- Swinging side plate of a small floor robot: it joins a driven wheel to a front castor's beam, so that both follow the floor. 1200 a year.
- x from the wheel axle, z from the floor.
- Pivot (−100, 72): 15 mm pin in a flanged bush, 17 outside, 9 long. Swing ±2°.
- Wheel reducer at (0, 85): 72 mm body passes through; its 100 mm flange lies on the inner face, six M5 on an 88 mm circle.
- Castor beam on the inner face: M6 at (−180, 78) and (−138, 78), 6 mm dowels at (−194, 78) and (−124, 78). The beam holds a second bush for the pivot's pin, in line with the plate's.
- Coil spring below (−168, 56), bore 12.8, pushes up with 33 N.
- Stops at x 85: buffer faces at z 31.4 and 86.
- Worst load: 400 N up at the tyre, 36 mm outboard, and 32 N·m of drive torque.
- Indoor floor dust.

Everything mates on two parallel faces or at the edge, so a flat plate serves. At 9.53 mm, S235 gives the bush a full seat and the M5 screws nearly two diameters of thread. Strength is no issue: 400 N × 100 mm plus 32 N·m of drive torque makes about 37 MPa of bending stress in the section through the pivot. The tyre's 36 mm offset adds 14.4 N·m of twist, at most 36 MPa of shear beside the bush; together they come to about 73 MPa, a third of S235's yield strength.

The profile is laser-cut. The reducer's seat is then bored to 72.03 mm, and the pivot and dowel holes are reamed in a jig located in that seat, which ties the wheel's axis to the pivot.

A 104 mm round eye surrounds the reducer and leaves 5.5 mm outside the M5 threads. The tail stands between z 38.0 and 79.4. At 185 mm from the pivot, 2° moves it 6.5 mm, so it meets a buffer just past that angle. A tongue 8 mm wide and 8 mm long drops into the spring's bore and keeps the spring in place. Zinc plating guards the plate; seats and threads are masked.

CAD program (CadQuery, mm):

```python
"""Rocker. Drawn flat: x is the robot's x, y is its height z, and the middle of the plate's thickness lies on z = 0. Carries a drive at one end and a castor beam at the other. Its tail swings between two buffers."""

import math
import cadquery as cq

SHEET = 3.42
PLATE = 9.53
PAD_T = 19.05
LEAD_IN = 0.5
SMALL_DOWEL = (6, 24)
FLOOR_Z = 20
BASE_Z = FLOOR_Z + SHEET
CASTOR_H = 75
BED_UNDER = CASTOR_H + PAD_T
AXLE_Z = 85
REDUCER_D = 72
REDUCER_PCD = 88
ROCKER_X, ROCKER_Z, ROCKER_SWING, ROCKER_EYE, ROCKER_TAIL = -100, 72, 2, 52, 85
BEAM_EYE = 17
BEAM_HOLE_Z = 78
BEAM_SCREW_X = (-180, -138)
BEAM_DOWEL_X = (-194, -124)
SPRING_X = -168
SPRING_TOP = 56
TANG = 8
BUFFER = (12, 8, 4, 6)
BIG_PIN = 15
BUSH_WALL = 1


def sin(degrees):
    return math.sin(math.radians(degrees))


def cos(degrees):
    return math.cos(math.radians(degrees))


def tan(degrees):
    return sin(degrees) / cos(degrees)


def ring(pcd, angles):
    return [(pcd / 2 * cos(a), pcd / 2 * sin(a)) for a in angles]


def outline(corners, t):
    """A plate about z = 0 through corners (x, y) or (x, y, radius)."""
    plate = cq.Workplane("XY").polyline([c[:2] for c in corners]).close().extrude(t / 2, both=True)
    for x, y, radius in (c for c in corners if len(c) > 2):
        plate = plate.edges(cq.selectors.NearestToPointSelector((x, y, 0))).fillet(radius)
    return plate


REDUCER_SCREWS = ring(REDUCER_PCD, range(0, 360, 60))
TAIL_SWING = (ROCKER_TAIL - ROCKER_X) * tan(ROCKER_SWING) + 0.15

nose, belly, back = BEAM_DOWEL_X[0] - 8, ROCKER_Z - 22, ROCKER_Z + BEAM_EYE
foot, crown = round(BASE_Z + BUFFER[1] + TAIL_SWING, 1), round(BED_UNDER - BUFFER[1] - TAIL_SWING, 1)
tang = [(SPRING_X + x, SPRING_TOP - down) for x, down in ((-12, 0), (-4, 0), (-4, TANG), (4, TANG), (4, 0), (12, 0))]
arm = outline([(nose, back, 4), (nose, BEAM_HOLE_Z - 10, 4), *tang, (SPRING_X + 20, belly, 10), (ROCKER_TAIL - 22, belly, 5), (ROCKER_TAIL - 10, foot, 3),
               (ROCKER_TAIL + 10, foot, 3), (ROCKER_TAIL + 10, crown, 3), (0, crown), (0, back)], PLATE)
eye = cq.Workplane("XY").moveTo(0, AXLE_Z).circle(ROCKER_EYE).extrude(PLATE / 2, both=True)

# Reamed and bored holes, led in from both faces
rocker = (
    arm.union(eye)
    .faces(">Z").workplane(origin=(0, 0, 0))
    .pushPoints([(ROCKER_X, ROCKER_Z)]).hole(BIG_PIN + 2 * BUSH_WALL)
    .pushPoints([(x, BEAM_HOLE_Z) for x in BEAM_DOWEL_X]).hole(SMALL_DOWEL[0])
    .pushPoints([(0, AXLE_Z)]).hole(REDUCER_D + 0.03)
    .edges("%CIRCLE").filter(lambda e: e.IsClosed()).chamfer(LEAD_IN)
)

# Screw holes
rocker = (
    rocker.faces(">Z").workplane(origin=(0, 0, 0))
    .pushPoints([(x, AXLE_Z + y) for x, y in REDUCER_SCREWS]).hole(5)
    .pushPoints([(x, BEAM_HOLE_Z) for x in BEAM_SCREW_X]).hole(6)
)

result = rocker
```
